Background: a 25 mm square servo motor drives a ball screw through a short coupling. Its flange screws can't be reached once it stands on its bracket, so an adapter goes between them. Origin: motor flange, on the shaft's axis, Z towards the bracket.
- Motor: pilot 20 in diameter, 2.5 high; two M3 threads, 7 deep, at (−9.9, −9.9) and (9.9, 9.9); shaft 5. Its leads leave sideways, through an outlet that stands 3 out of the motor's side and is 19 high.
- Bracket: flat wall with a 14 mm bore and M2.5 threads at ±15 and ±9.5, the longer spacing upright.
- The coupling, 12 in diameter, begins at Z 8.
- Shaft and screw must line up within 0.03 mm.
- Motor and adapter come off together, with a key from behind the motor.
- It carries a 170 g motor, 62.5 long, and 0.03 N m.
- Low mass; 600 a year.

Two fits locate the motor: a 20 mm recess for the motor's pilot and a 13.96 spigot for the bracket's bore. I mill the plate from 6061, spigot side first, then bore the motor's recess true to the spigot. The fits alone don't hold the 0.03: the spigot's 0.04 play lets the shaft sit 0.02 off, and a pilot fit of 20 H7/h7 adds up to 0.021, together 0.041. So the motor and plate are shifted in the bracket's bore until the coupling slides freely on both shafts, and only then are the bracket screws tightened.

The plate is 25 wide like the motor but 35 high. Its bracket screws stand 15 from the axis, so their 4.5 mm heads clear the motor's edge by 0.25 and a key reaches them from behind.

The motor's screws go in from the bracket side, with heads sunk 3.2 so that the plate lies flat on the wall. That sets the thickness: 4.5 leaves 1.3 under the heads. Their 5.8 mm counterbores reach 12.8 from the axis and break out of the sides by 0.3, which does no harm. There are four, so the motor's two threads find a pair at any quarter turn, but its leads must leave sideways: turned up or down, their outlet reaches 15.5 from the axis and blocks the key to two bracket screws.

The recess is 2.7 deep for the 2.5 pilot. The spigot ends at Z 6, 2 mm before the coupling.

The part in build123d (millimetres):

```python
"""Motor plate. The motor's flange lies on z = 0, the spigot points up into the bracket's wall; x is the long side."""

import math
from build123d import *

LEAD_IN = 0.3  # chamfer of bores and spigots
SLIP = 0.04  # play of a spigot in its bore
CLEAR = {2: 2.4, 2.5: 2.9, 3: 3.4, 4: 4.5}
MOTOR_SIDE = 25
MOTOR_PILOT_D = 20
MOTOR_PCD = 28
MOTOR_HOLE = MOTOR_PCD / 2 * math.cos(math.radians(45))
PLATE_H, PLATE_T = 35, 4.5
PLATE_SCREW_Y, PLATE_SCREW_Z = 19, 30
PLATE_BORE, PLATE_RECESS, PLATE_SPIGOT, PLATE_SINK, PLATE_COUNTERBORE = 10, 2.7, 1.5, 3.2, 5.8
WALL_BORE = 14
LOW = (Align.CENTER, Align.CENTER, Align.MIN)
HIGH = (Align.CENTER, Align.CENTER, Align.MAX)


def seat(d, depth=None):
    """A bore with its lead-in."""
    Hole(d / 2, depth)
    Cone(d / 2, d / 2 + LEAD_IN, LEAD_IN, align=HIGH, mode=Mode.SUBTRACT)


with BuildPart() as plate:
    Box(PLATE_H, MOTOR_SIDE, PLATE_T, align=LOW)
    with Locations((0, 0, PLATE_T)):
        Cylinder((WALL_BORE - SLIP) / 2, PLATE_SPIGOT, align=LOW)
        chamfer(plate.edges().sort_by(Axis.Z)[-1], LEAD_IN)
        with GridLocations(PLATE_SCREW_Z, PLATE_SCREW_Y, 2, 2):
            Hole(CLEAR[2.5] / 2)
        with GridLocations(2 * MOTOR_HOLE, 2 * MOTOR_HOLE, 2, 2):  # the counterbores break out of the sides
            CounterBoreHole(CLEAR[3] / 2, PLATE_COUNTERBORE / 2, PLATE_SINK)
    with Locations(Rot(180, 0, 0)):
        seat(MOTOR_PILOT_D, PLATE_RECESS)
        Hole(PLATE_BORE / 2)

result = plate.part
```
